Needed: 300 a year of the bracket that holds a wheelchair's left castor stem out from its front leg. Datum: the stem's axis, at the bracket's underside; x forward, z up.

- Stem: 15 mm, in a 6202 bearing (35 × 11) flush with the underside and a 6002 (32 × 9) whose lower face is at z 37. The stem ends at z 49, under a push-in cap.
- Leg: a flat face 60 mm inboard, up to z 44.5; above that the leg stands 4 mm further out. M6 screws come through it at (59, 31), (84, 31), (63, 12) and (84, 12); 8 mm dowels at (71, 35) and (73, 7).
- The castor's fork turns full circle, 5 mm below the underside.
- Load: 630 N level, 136 mm below the underside, at a kerb, with 300 N of weight 36 mm behind the stem's axis, where the castor trails.
- Splashes and daily wiping. Keep it light.

The kerb load and the weight turn the block on the leg with 630 × 0.157 + 300 × 0.108 = 131 N m. The two dowels, 28 mm apart, can take all of it at 4.7 kN each. The screws hold the block on the leg against the load's 60 mm offset.

It is milled from 6061-T6, because both bearing seats must line up. The seats are 36 mm apart between centres, with a 28 mm bore between them that leaves a shoulder for each outer ring. A 42 mm boss leaves 3.5 mm of wall round the larger bearing and rises to z 50, so the cap closes over the stem's end.

From the boss the body sweeps forward and inward to a seat 44 mm long on the leg. It is hollowed from below, out of sight and where water drains. The top and the curved outer wall stay 4 mm thick, and the wall at the leg 12 mm, which gives the M6 screws two diameters of thread.

The model, in FreeCAD:

```python
"""Left castor block. Seen from above, with the stem at the origin; z = 0 is its underside."""

import math
import FreeCAD as App
import Part
from FreeCAD import Vector

TIGHT = 0.02
LEAD_IN = 0.5
BEARINGS = {608: (8, 22, 7), 6002: (15, 32, 9), 6202: (15, 35, 11)}
BEAM_Y = 243
STEM_X, STEM_Y, CASTOR_BLOCK_Z, CASTOR_BLOCK_HEIGHT = 714, 303, 234, 44
CASTOR_SCREWS_HIGH, CASTOR_SCREWS_LOW = [(773, 265), (798, 265)], [(777, 246), (798, 246)]
CASTOR_DOWELS = [(785, 269), (787, 241)]
CASTOR_DOWEL = (8, 20)
CASTOR_BOSS, CASTOR_BOSS_RISE = 42, 6
LOWER_BEARING, UPPER_BEARING, UPPER_BEARING_AT, BEARING_SHOULDER = 6202, 6002, 37, 28
CASTOR_WALL = 4
CASTOR_THREAD = 12
UP, DOWN = Vector(0, 0, 1), Vector(0, 0, -1)


def outline(*corners):
    """A face through corners (x, y) or (x, y, radius)."""
    points, ends = [Vector(c[0], c[1], 0) for c in corners], []
    for k, corner in enumerate(corners):
        here, radius = points[k], corner[2] if len(corner) > 2 else 0
        back, on = (points[k - 1] - here).normalize(), (points[(k + 1) % len(points)] - here).normalize()
        half = back.getAngle(on) / 2
        reach = radius / math.tan(half)
        middle = here + (back + on).normalize() * (radius * (1 / math.sin(half) - 1)) if radius else None
        ends.append((here + back * reach, middle, here + on * reach))
    edges = []
    for k, (start, middle, end) in enumerate(ends):
        if middle is not None:
            edges.append(Part.Arc(start, middle, end).toShape())
        following = ends[(k + 1) % len(ends)][0]
        if (following - end).Length > 1e-4:
            edges.append(Part.LineSegment(end, following).toShape())
    return Part.Face(Part.Wire(edges))


def lead_in(at, along, d):
    return Part.makeCone(d / 2 + 2 * LEAD_IN, d / 2 - LEAD_IN, 3 * LEAD_IN, at - along * LEAD_IN, along)


def bore(at, along, d, depth):
    return Part.makeCylinder(d / 2, depth, at, along)


BOSS_TOP = CASTOR_BLOCK_HEIGHT + CASTOR_BOSS_RISE

inner, front, r = BEAM_Y - STEM_Y, 808 - STEM_X, CASTOR_BOSS / 2

# The arm runs into the round boss at the stem
arm = outline((front, inner), (front, r, 76), (0, r), (0, -r), (30, -r, 20), (50, -42, 20), (50, inner))
block = Part.makeCylinder(r, BOSS_TOP).fuse(arm.extrude(Vector(0, 0, CASTOR_BLOCK_HEIGHT))).removeSplitter()

floor, bend = inner + CASTOR_THREAD, 76 - CASTOR_WALL
hollow_height = CASTOR_BLOCK_HEIGHT - CASTOR_WALL
hollow = outline((r, 30), (r, CASTOR_WALL - r), (32, CASTOR_WALL - r, 4), (59, floor), (front, floor), (front, 30))
hollow = hollow.extrude(Vector(0, 0, hollow_height))
hollow = hollow.common(Part.makeCylinder(bend, hollow_height, Vector(front - 76, r - 76, 0))).Solids[0]
corners = [e for e in hollow.Edges
           if e.BoundBox.ZLength > hollow_height / 2
           and (e.CenterOfMass.x < r + 1 or e.CenterOfMass.y < floor + 1)]
block = block.cut(hollow.makeFillet(7, corners))

for number, z, along, depth in ((LOWER_BEARING, 0, UP, BEARINGS[LOWER_BEARING][2]),
                                (UPPER_BEARING, BOSS_TOP, DOWN, BOSS_TOP - UPPER_BEARING_AT)):
    block = block.cut(bore(Vector(0, 0, z), along, BEARINGS[number][1] - TIGHT, depth))
    block = block.cut(lead_in(Vector(0, 0, z), along, BEARINGS[number][1] - TIGHT))
block = block.cut(bore(Vector(0, 0, 0), UP, BEARING_SHOULDER, BOSS_TOP))

for x, z in CASTOR_SCREWS_HIGH + CASTOR_SCREWS_LOW:
    block = block.cut(bore(Vector(x - STEM_X, inner, z - CASTOR_BLOCK_Z), Vector(0, 1, 0), 6, CASTOR_THREAD + 9))
for x, z in CASTOR_DOWELS:
    block = block.cut(bore(Vector(x - STEM_X, inner, z - CASTOR_BLOCK_Z), Vector(0, 1, 0), CASTOR_DOWEL[0] - TIGHT, CASTOR_THREAD + 1))

result = block
Part.show(result)
```
